Jets wear out, and crews change them at the tank. The tip asked for here holds a bought jet insert and plugs into the end of a nozzle barrel without tools.

Interfaces, measured forward from the barrel's end face:
- Barrel: a 10 mm bore, 7.5 deep, then a 6 mm waterway.
- Union collar: hand-tight, M20 × 1.5, with an 18.5 mm core. Its inner shoulder bears at 3, and its front hole of 15.1 mm ends at 7.
- Insert: M10 × 1 male, 8 long, fed by a 4 mm bore. It must sit just below the front face, protected from knocks. A drinking-water threadlocker holds it there and seals its thread.

Service: 200 bar, 300 bar proof, drinking water. The seal must not depend on how hard the collar is tightened. Supply 200 a year, spares not counted.

A hand-tight collar can't load a metal seal, so the tip seals on its side. A spigot of 9.94 mm, 7 mm long, carries a 1.5 mm O-ring in a 7.6 mm groove, squeezed by 20% in the barrel's bore.

Pressure on that bore pushes the tip out with 78.5 mm² × 20 MPa = 1.6 kN. An 18 mm flange, 3 mm thick, takes this against the collar's shoulder at about 21 MPa. It just passes the collar's 18.5 mm core.

The front is 15 mm across to fit the collar's hole and extends to 18 mm, well past the collar, so the fan leaves freely. The M10 × 1 thread is 10 mm deep, which lets the 8 mm insert sit 0.5 mm below the face. Around it 2.5 mm of wall see about 52 MPa at 200 bar.

It is turned from 304 bar; the hardened insert takes the erosion.

The part in build123d (millimetres):

```python
"""Nozzle tip. The barrel's end face is at z = 62, and the jet leaves along +z."""

import math
from build123d import *

PITCH = {2: 0.4, 3: 0.5, 4: 0.7, 5: 0.8, 8: 1.25, 10: 1.5}  # metric coarse threads
HOSE_THREAD = (10, 1)
POINT = 140
PIPE_END = 62
TIP_D = 15
TIP_END = 80


def polar(r, angle, centre=(0, 0)):
    return centre[0] + r * math.cos(math.radians(angle)), centre[1] + r * math.sin(math.radians(angle))


def bearing_to(a, b):
    return math.degrees(math.atan2(b[1] - a[1], b[0] - a[0]))


def corners(profile):
    """A turned profile, (diameter, z) or (diameter, z, chamfer) at each corner, as (radius, z) points."""
    plain, points = [(c[0] / 2, c[1]) for c in profile], []
    for k, corner in enumerate(profile):
        if len(corner) == 2:
            points.append(plain[k])
        else:
            points += [polar(corner[2], bearing_to(plain[k], plain[(k + step) % len(plain)]), plain[k]) for step in (-1, 1)]
    return points


def half_section(profile):
    with BuildSketch(Plane.XZ) as sketch:
        with BuildLine():
            Polyline(*corners(profile), close=True)
        make_face()
    return sketch.sketch


def point_of(d):
    return d / 2 / math.tan(math.radians(POINT / 2))


def core(d, pitch=None):
    """The tap drill."""
    return round(d - (pitch or PITCH[d]) + 0.001, 1)


def tap_room(d, depth, pitch=None):
    """How deep the drill goes under a thread."""
    return depth + 1.6 * (pitch or PITCH[d])


def tapped(d, depth, pitch=None):
    """A blind tapped hole, from z = 0 down."""
    small, deep = core(d, pitch), tap_room(d, depth, pitch)
    with BuildPart() as hole:
        revolve(half_section([(0, 0), (d, 0), (d, -depth), (small, -depth), (small, -deep), (0, -deep - point_of(small))]), axis=Axis.Z)
    return hole.part


TIP_SPIGOT = 10
TIP_IN = 7
TIP_FLANGE = 3
TIP_SEAT = PIPE_END + TIP_FLANGE
TIP_RING_Z = PIPE_END - TIP_IN / 2
NOZZLE_TIP = [(0, PIPE_END - TIP_IN), (TIP_SPIGOT - 0.06, PIPE_END - TIP_IN, 0.4), (TIP_SPIGOT - 0.06, TIP_RING_Z - 1), (TIP_SPIGOT - 2.4, TIP_RING_Z - 1), (TIP_SPIGOT - 2.4, TIP_RING_Z + 1), (TIP_SPIGOT - 0.06, TIP_RING_Z + 1),
              (TIP_SPIGOT - 0.06, PIPE_END), (18, PIPE_END), (18, TIP_SEAT), (TIP_D, TIP_SEAT), (TIP_D, TIP_END, 1), (0, TIP_END)]
TIP_BORE = 4
INSERT_TAP = 10

with BuildPart() as tip:
    revolve(half_section(NOZZLE_TIP), axis=Axis.Z)
    with Locations((0, 0, TIP_END)):
        add(tapped(HOSE_THREAD[0], INSERT_TAP, HOSE_THREAD[1]), mode=Mode.SUBTRACT)
        Hole(TIP_BORE / 2)

result = tip.part
```
